This link joins the roll axis (J4) of a tray-handling robot to its wrist and houses two wrist motors. Measure x along J4 from the elbow axis, y to the left.

- Rear, x = 178: a spindle flange with a 90 mm spigot, 3 mm long, eight M6 holes on 108 mm and a 6 mm dowel at y = 54. Five leads enter on the axis.
- Wrist axis: x = 800, along y. The wrist is 96 mm wide at its axis and about 101 mm wide 108 mm ahead of it. It swings ±125°, needing 140 mm radius behind its axis.
- Left, y = 60: a 110 mm reducer ring, twelve M4 on 100 mm, its 84 mm output passing inward.
- Right: a 78 × 10 mm bearing, outer face at y = -64.
- Motors, 60 mm square, lie across at x = 475 (face y = 60, 118 mm long) and x = 575 (face y = -60, 101 mm long). Their belts need adjusting.
- Belt covers seat at y = ±74.
- A 6 mm pin through the right cheek, 50 mm from the wrist axis, sets the wrist's zero.
- Top: an M16 gland for the tool's lead at x = 635 and an M5 hose clip at x = 545. Inside, an M5 clip holds the five leads at x = 533.
- Peak torque: 178 N m about J4, 204 N m about the wrist axis.
- Wet fibre outside; 300 a year.

The wrist needs support on both sides and the belts need a dry bay on each flank, so the forearm is a hollow fork. At 300 a year, a cored A356 sand casting gives that shape with little weight at the end of the arm.

The slot is 102 mm wide, leaving 3 mm each side of the wrist at its axis, and ends 144 mm behind it. Swung up by 125°, however, the wrist dips its 101 mm wide part between the slot's upper edges, where plain edges would leave only about 0.5 mm each side, too little between two sand castings. Both upper edges therefore have a chamfer 3 mm wide and 20 mm deep from x = 680 to 740, cast with the slot, which leaves about 2 mm. Each bay has a floor about 6 mm thick beside the slot, about 4.3 mm at its thinnest behind the chamfers, thickened to 9 mm under the reducer and 13 mm round the bearing, where the loads enter. Both seats should be bored in one clamping so that they share an axis. Left open, the 6 mm hole for the zero pin would join the right bay to the wet slot, so a rubber plug closes it whenever the pin is out. It is pressed in from the bay, with a 10 mm head there and a shank no longer than the 13 mm cheek.

Windows behind the motor seats let the motor bodies lie across the hollow, and the seats are longer than the motor plates so that these can slide to tension the belts. At the rear, eight M6 screws share 178 / 0.054 / 8 = 412 N each. An 82 mm bore passes the leads. Outer sides have 1.5° draft; machined faces carry 3 mm of stock.

The model, in CadQuery:

```python
"""Forearm."""

import math
import cadquery as cq

X, Y, Z = cq.Vector(1, 0, 0), cq.Vector(0, 1, 0), cq.Vector(0, 0, 1)


def polar(r, angle, at=(0, 0)):
    return at[0] + r * math.cos(math.radians(angle)), at[1] + r * math.sin(math.radians(angle))


def ring(m, pcd, count, start=0):
    """Screws of size m, at points of a face."""
    return m, [polar(pcd / 2, start + 360 * k / count) for k in range(count)]


def grid(m, xs, ys):
    return m, [(x, y) for y in ys for x in xs]


def one(m):
    return m, [(0, 0)]


def plane(origin, normal, x=None):
    """A face: its Z points out of the metal."""
    if x is None:
        x = Y if abs(normal.x) > 0.9 else X
    return cq.Plane(cq.Vector(*origin), x, normal)


def oblong(x0, x1, y0, y1, r):
    """The four corner circles of a rounded rectangle."""
    return [(x1 - r, y0 + r, r), (x1 - r, y1 - r, r), (x0 + r, y1 - r, r), (x0 + r, y0 + r, r)]


def inset(circles, by):
    return [(x, y, r - by) for x, y, r in circles]


FOREARM = 800  # J3 to the wrist centre, along J4
STOCK, DRAFT = 3, 1.5  # on machined faces of castings; degrees
LEAD = 0.5  # lead-in of seats and pilots
PLAY = 0.03
PILOT = 3  # depth of a pilot's recess
CLEAR = {3: 3.4, 4: 4.5, 5: 5.5, 6: 6.6, 8: 9, 10: 11, 16: 18}
GLAND = 16
DOWEL_HOLE = {4: 5, 6: 7, 8: 10}
DOWEL_FLOAT, SLOT_SPARE = 0.5, 1  # each way along a dowel's slot, and under its end
CLIP_18, CLIP_12 = (18, 12, 17, 5), (12, 12, 14, 5)
WAVE_D = 110
WAVE_OUTPUT_D = 84
WAVE_CASE_BOLTS = ring(4, 100, 12, 15)
J5_BELT_SPAN = 325
J6_BELT_SPAN = 225
MOTOR_PLATE_BOLTS = grid(5, (-27, 21), (-41, 41))
MOTOR_SLOT = 12
MOTOR_PLATE_EDGE = [(32, -44, 6), (42, -30, 6), (42, 30, 6), (32, 44, 6), (-36, 44, 6), (-36, -44, 6)]
BELT_TAKE_UP = 3  # of the slot; the rest slackens the belt, so that it passes the pulleys' flanges
BELT_SLACK = MOTOR_SLOT - BELT_TAKE_UP
MOTOR_SEAT_EDGE = [(x + (BELT_TAKE_UP if x > 0 else -BELT_SLACK), y, r + 1) for x, y, r in MOTOR_PLATE_EDGE]
MOTOR_WINDOW = oblong(-40, 53, -33, 33, 6)  # under the side covers: the motors' plugs pass at the end towards the elbow, where the seats' own x points
BARREL_R = 62
RIM = 7
RIM_BOSS_D = 12
FOREARM_REAR = 178
SPINDLE_SPIGOT_D = 90
SPINDLE_BOLTS = ring(6, 108, 8, 22.5)
SPINDLE_DOWEL = ring(6, 108, 1)
FORK_HALF, FORK_R, SLOT_HALF, SLOT_END = 74, 67, 51, 656
SLOT_CHAMFER_MIDDLE, SLOT_CHAMFER_LENGTH = 710, 60  # along the slot's upper edges, where the wide part of the raised wrist dips in
SLOT_CHAMFER = [(SLOT_HALF - 1.5, 38), (SLOT_HALF + 4.5, 78), (-SLOT_HALF - 4.5, 78), (-SLOT_HALF + 1.5, 38)]  # across and up: it leaves the slot's sides at 48 and is 3 wide at 68, the edge
FOREARM_ROWS = [(190, 60, 60, 58), (240, 62, 63, 56), (295, 66, 71, 44), (355, 71, 77, 24), (425, 75, 77, 9), (490, 76, 77, 4), (645, 71, 77, 4), (FOREARM, 66, 77, 4), (FOREARM + 80, 63, 77, 4)]  # along, half height, half width, corner
FOREARM_ROOM = [(196, 42, 42, 36), (225, 51, 51, 43), (295, 58, 52, 34), (355, 63, 50, 16), (490, 68, 50, 8), (SLOT_END - 8, 62, 50, 8)]
FOREARM_COLLAR, FOREARM_BORE = 20, 84
TOOLING_HOLES = (6, [(365, 0), (636, -44), (636, 44)])  # through both bays
SIDE_COVER = [(FOREARM, 0, 63), (490, 0, 72), (365, 0, 42)]
SIDE_COVER_EDGE = [SIDE_COVER[0], SIDE_COVER[1], SIDE_COVER[2], SIDE_COVER[1]]
SIDE_COVER_BOLTS = (4, [(FOREARM + 59.5, 0), (690, 61), (490, 67), (329, 0), (490, -67), (690, -61)])
BAY_FLOOR, BAY_SEAT, CHEEK, CHEEK_PAD_R = 57, 60, 64, 61
J5_BEARING, J5_ZERO = (60, 78, 10), ring(6, 100, 1, 30)  # at J5's zero a pin passes through the right cheek into the wrist; otherwise a rubber plug closes its hole
WRIST_CLIP = (533, 50, 43)  # inside, reached through the J6 motor's window
FOREARM_CLIP, FOREARM_GLAND = (545, 73), (635, 70)  # along, height of the spot face
CLIP_SPOT_D, GLAND_SPOT_D = 44, 26
LEAN = math.radians(DRAFT)
FOREARM_FACE = plane((FOREARM_REAR, 0, 0), -X)
J5_RING, J5_SUPPORT = plane((FOREARM, BAY_SEAT, 0), Y), plane((FOREARM, -CHEEK, 0), -Y)
J5_PAD, J6_PAD = plane((FOREARM - J5_BELT_SPAN, BAY_SEAT, 0), Y, -X), plane((FOREARM - J6_BELT_SPAN, -BAY_SEAT, 0), -Y, -X)
COVER_SEATS = [plane((0, side * FORK_HALF, 0), Y * side) for side in (-1, 1)]
FOREARM_CLIP_SEAT = plane((FOREARM_CLIP[0], 0, FOREARM_CLIP[1]), Z, Y)
FOREARM_GLAND_SEAT = plane((FOREARM_GLAND[0], 0, FOREARM_GLAND[1]), Z)
WRIST_CLIP_SEAT = plane(WRIST_CLIP, -Y, -Z)


def clip_screw(clip):
    return clip[3], [(clip[2], 0)]


def polygon(on, points):
    """A wire through corners (x, y); a third number rounds the corner, except the first."""
    sketch = cq.Workplane(on).moveTo(*points[0])
    for before, (x, y, *size), after in zip(points, points[1:], points[2:] + points[:1]):
        if not size:
            sketch = sketch.lineTo(x, y)
            continue
        at, r = cq.Vector(x, y), size[0]
        back = (cq.Vector(*before[:2]) - at).normalized()
        ahead = (cq.Vector(*after[:2]) - at).normalized()
        half = back.getAngle(ahead) / 2
        run = r / math.tan(half)
        start, end = at + back * run, at + ahead * run
        middle = at + (back + ahead).normalized() * (r / math.sin(half) - r)
        sketch = sketch.lineTo(start.x, start.y).threePointArc((middle.x, middle.y), (end.x, end.y))
    return sketch.close()


def turn(on, profile):
    """Revolves a profile of (r, z) about the normal of a face."""
    return polygon(cq.Plane(on.origin, on.xDir, -on.yDir), profile).revolve(360, (0, 0), (0, 1))


def slab(on, circles, z0, z1):
    """Fills a band laid anticlockwise round circles (x, y, r)."""
    pairs = list(zip(circles, circles[1:] + circles[:1]))
    ways = [math.degrees(math.atan2(b[1] - a[1], b[0] - a[0]) - math.acos((a[2] - b[2]) / math.dist(a[:2], b[:2]))) for a, b in pairs]
    sketch = cq.Workplane(on).workplane(offset=z0)
    for i, ((x, y, r), arrive, leave) in enumerate(zip(circles, ways[-1:] + ways[:-1], ways)):
        sweep = (leave - arrive) % 360
        start, middle, end = [polar(r, arrive + sweep * k / 2, (x, y)) for k in range(3)]
        sketch = sketch.lineTo(*start) if i else sketch.moveTo(*start)
        sketch = sketch.threePointArc(middle, end)
    return sketch.close().extrude(z1 - z0)


def disc(on, d, z0, z1, points=((0, 0),)):
    return cq.Workplane(on).workplane(offset=z0).pushPoints(list(points)).circle(d / 2).extrude(z1 - z0)


def tap(on, pattern, depth):
    m, points = pattern
    return disc(on, m, -depth, 0, points)


def clear(on, pattern, depth):
    """Clearance holes."""
    m, points = pattern
    return disc(on, CLEAR[m], -depth, 0, points)


def skim(on, d, stock=STOCK + 1):
    """Machines a round face."""
    return disc(on, d, 0, stock)


def seat(on, d, depth):
    """A fitting bore with its lead-in."""
    return turn(on, [(0, 1), (0, -depth), (d / 2, -depth), (d / 2, -LEAD), (d / 2 + LEAD, 0), (d / 2 + LEAD, 1)])


def dowel_slot(into, m):
    """The pilot centres a joint and the dowel only clocks it: its slot is close across and free along the radius."""
    d = m + PLAY
    slot = cq.Workplane(into).slot2D(2 * DOWEL_FLOAT + d, d).extrude(DOWEL_HOLE[m] + SLOT_SPARE)
    lead = cq.Workplane(into).slot2D(2 * DOWEL_FLOAT + d + 2 * LEAD, d + 2 * LEAD).extrude(LEAD, taper=45)
    return slot.union(lead)


def flow(rows):
    """A smooth solid through rows (along, half height, half width, corner); its sides lean in from y = 0, the parting."""
    rates = [[(v - u) / (b[0] - a[0]) for u, v in zip(a, b)] for a, b in zip(rows, rows[1:])]
    slopes = [rates[0], *([2 * p * q / (p + q) if p * q > 0 else 0 for p, q in zip(a, b)] for a, b in zip(rates, rates[1:])), rates[-1]]
    count, lean, sections = 2 * len(rows), math.tan(LEAN), []
    for i in range(count + 1):
        s = rows[0][0] + (rows[-1][0] - rows[0][0]) * i / count
        k = max(j for j in range(len(rows) - 1) if rows[j][0] <= s)
        h = rows[k + 1][0] - rows[k][0]
        t = (s - rows[k][0]) / h
        _, a, b, r = [(1 + 2 * t) * (1 - t) ** 2 * u + t * (1 - t) ** 2 * h * p + t * t * (3 - 2 * t) * v + t * t * (t - 1) * h * q
                      for u, v, p, q in zip(rows[k], rows[k + 1], slopes[k], slopes[k + 1])]
        r, top = min(r, b - 1), a - b * lean
        shape = polygon(plane((s, 0, 0), X, -Z), [(a, 0), (top, b, r), (-top, b, r), (-a, 0), (-top, -b, r), (top, -b, r)])
        sections.append(shape.val())
    return cq.Workplane(obj=cq.Solid.makeLoft(sections))


def round_end(x, r, half):
    """The waste round the end of a link about the y axis through x, with draft to both sides."""
    edge = r - (half + 1) * math.tan(LEAN)
    end = turn(plane((x, 0, 0), Y, -X), [(0, -half - 1), (edge, -half - 1), (r, 0), (edge, half + 1), (0, half + 1)])
    return cq.Workplane("XY", origin=(x, 0, 0)).box(2 * r, 2 * half, 3 * r, centered=(False, True, True)).cut(end)


def forearm_skin():
    collar = turn(
        plane((FOREARM_REAR, 0, 0), X, Z),
        [(0, -STOCK), (BARREL_R, -STOCK), (BARREL_R, FOREARM_COLLAR, 20), (BARREL_R - 7, FOREARM_COLLAR + 20), (0, FOREARM_COLLAR + 20)],
    )
    return flow(FOREARM_ROWS).cut(round_end(FOREARM, FORK_R, FORK_HALF + 2 * STOCK)).union(collar)


def forearm_bay(on):
    """The room under a side cover."""
    floor = BAY_FLOOR - FORK_HALF
    return (
        slab(on, inset(SIDE_COVER_EDGE, RIM), floor, floor + 30)
        .cut(disc(on, RIM_BOSS_D, floor, floor + 30, SIDE_COVER_BOLTS[1]))
        .cut(disc(on, 2 * CHEEK_PAD_R, floor, CHEEK - FORK_HALF, [(FOREARM, 0)]))
    )


def forearm_room():
    room = forearm_bay(COVER_SEATS[0]).union(forearm_bay(COVER_SEATS[1]))
    for on in (J5_PAD, J6_PAD):
        room = room.cut(slab(on, MOTOR_SEAT_EDGE, BAY_FLOOR - BAY_SEAT, STOCK))
    chamfer = (
        cq.Workplane(plane((SLOT_CHAMFER_MIDDLE, 0, 0), X))
        .polyline(SLOT_CHAMFER).close()
        .extrude(SLOT_CHAMFER_LENGTH / 2, both=True)
    )
    return (
        room.union(flow(FOREARM_ROOM))
        .union(disc(FOREARM_FACE, FOREARM_BORE - 2, -24, 10))
        .union(slab(J5_PAD, MOTOR_WINDOW, -2 * BAY_SEAT - 5, 5))
        .union(slab(J6_PAD, MOTOR_WINDOW, -20, 5))
        .union(slab(plane((0, 0, 0), Z), oblong(SLOT_END, FOREARM + 90, -SLOT_HALF, SLOT_HALF, 14), -90, 90))
        .union(chamfer)
        .union(disc(J5_RING, J5_BEARING[1] - 2 * STOCK, -BAY_SEAT - FORK_HALF, FORK_HALF - BAY_SEAT))
    )


# the casting, machined flat at its rear and on both sides
machined = cq.Workplane("YZ", origin=(FOREARM_REAR, 0, 0)).rect(2 * FORK_HALF, 200).extrude(FOREARM + 100 - FOREARM_REAR)
forearm = forearm_skin().cut(forearm_room()).intersect(machined)

forearm = (
    forearm.cut(seat(FOREARM_FACE, SPINDLE_SPIGOT_D, PILOT + 1))
    .cut(tap(FOREARM_FACE, SPINDLE_BOLTS, 15))
    .cut(dowel_slot(plane((FOREARM_REAR, SPINDLE_DOWEL[1][0][0], 0), X, Y), SPINDLE_DOWEL[0]))
)
for on in COVER_SEATS:
    forearm = forearm.cut(tap(on, SIDE_COVER_BOLTS, 10)).cut(clear(on, TOOLING_HOLES, FORK_HALF))
for on in (J5_PAD, J6_PAD):
    forearm = forearm.cut(slab(on, inset(MOTOR_SEAT_EDGE, -1), 0, STOCK + 1)).cut(tap(on, MOTOR_PLATE_BOLTS, 14))
forearm = (
    forearm.cut(skim(J5_RING, WAVE_D, stock=FORK_HALF - BAY_SEAT))
    .cut(disc(J5_RING, WAVE_OUTPUT_D + 2, SLOT_HALF - BAY_SEAT, 0))
    .cut(tap(J5_RING, WAVE_CASE_BOLTS, BAY_SEAT - SLOT_HALF))
    .cut(seat(J5_SUPPORT, J5_BEARING[1], CHEEK - SLOT_HALF))
    .cut(tap(J5_SUPPORT, J5_ZERO, CHEEK - SLOT_HALF))
    .cut(disc(WRIST_CLIP_SEAT, CLIP_18[3], -9, 1, clip_screw(CLIP_18)[1]))
    .cut(skim(FOREARM_CLIP_SEAT, CLIP_SPOT_D))
    .cut(tap(FOREARM_CLIP_SEAT, clip_screw(CLIP_12), 12))
    .cut(skim(FOREARM_GLAND_SEAT, GLAND_SPOT_D))
    .cut(tap(FOREARM_GLAND_SEAT, one(GLAND), 12))
)

result = forearm
```
